A deep-sea lander drops its ballast when a thin wire corrodes through. This lever lets the wire hold the ballast and then lets go without help.

Datum: pivot axis; −y is down in use.

- Bearing: a plastic bush, 12.09 outside, pressed in, on a pin between two jaws 12 apart.
- The ballast ring, of 10 mm bar, hangs in a slot in the jaws from x = −27 to −7, open downward from y = −12. It pulls 250 N along −y.
- Wire: an eye under an M4 screw at (−137, −4), pulling upward. Keep it under 60 N.
- Shut, an insulating block stops the lever at y = 12, left of the pivot.
- Above the pivot, a stop face lies at y = 12.3; the lever must swing about 90° and go no further.
- Sea water; 6 a year.

The ring should sit near the pivot and the wire far out. I cut the lever from 10 mm 316 plate, 1 mm clear of each jaw, then finish the bush and screw holes to size.

A hook under the pivot opens sideways, and its floor slopes 15° toward the mouth. Shut, the ring leans on the jaws' slot; as the lever turns, the slope steepens and sheds it. The ramp force is 250/cos 15°, about 260 N, at 29.6 mm from the pivot, 7.7 N m, so the wire at 137 mm holds 56 N.

The arm is 32 deep and ends at x = −147. Its top edge at y = 12 lies on the block when shut. The hub corner is rounded to 12 about the pivot, so it turns past the stop face with 0.3 to spare, and the straight flank below lands on that face when open. The neck beside the hook, 21 x 10, sees about 10 MPa.

The part in CadQuery (millimetres):

```python
"""Release lever. The sinker's ring lies on the hook's ramp, against the side of the jaws' slot; the burn link holds the long arm."""

from math import cos, radians, sin
import cadquery as cq

PIVOT_X = 17
PIVOT_OUT = 66
LEVER_T, LEVER_L, LEVER_W, HUB_R, HOOK_R, HOOK_T, HOOK_TIP = 10, 147, 32, 12, 8, 12, 14  # hook, pin and bush between the jaws
HOOK_RAMP = 15
BUSH_D = 12
BURN_X = -120
BURN_EYES = (34, 70)


def polar(r, az, el=0):
    return cq.Vector(r * cos(radians(el)) * cos(radians(az)), r * cos(radians(el)) * sin(radians(az)), r * sin(radians(el)))


HOOK_SEAT = cq.Vector(-PIVOT_X, HUB_R - LEVER_W - HOOK_R, 0)
BURN_POST = (BURN_X - PIVOT_X, PIVOT_OUT - BURN_EYES[1])

under = HUB_R - LEVER_W
sole, finger = under - 2 * HOOK_R - HOOK_T, -PIVOT_X - HOOK_TIP
lever = (
    cq.Workplane("XY")
    .polyline([(-LEVER_L, under), (finger, under), (finger, sole), (HUB_R, sole), (HUB_R, HUB_R), (-LEVER_L, HUB_R)])
    .close()
    .extrude(LEVER_T / 2, both=True)
)
for corner, r in (((HUB_R, HUB_R), HUB_R), ((HUB_R, sole), 20), ((finger, sole), 6), ((-LEVER_L, under), 2), ((-LEVER_L, HUB_R), 2)):
    lever = lever.edges("|Z").edges(cq.selectors.NearestToPointSelector((*corner, 0))).fillet(r)

for ramp in (0, HOOK_RAMP):
    middle = HOOK_SEAT - polar(HOOK_TIP, ramp)
    slot = (
        cq.Workplane("XY")
        .moveTo(middle.x, middle.y)
        .slot2D(2 * HOOK_TIP + 2 * HOOK_R, 2 * HOOK_R, ramp)
        .extrude(LEVER_T, both=True)
    )
    lever = lever.cut(slot)

lever = lever.cut(cq.Workplane("XY").circle(BUSH_D / 2).extrude(LEVER_T, both=True))
lever = lever.cut(cq.Workplane("XY").moveTo(*BURN_POST).circle(2).extrude(LEVER_T, both=True))

result = lever
```
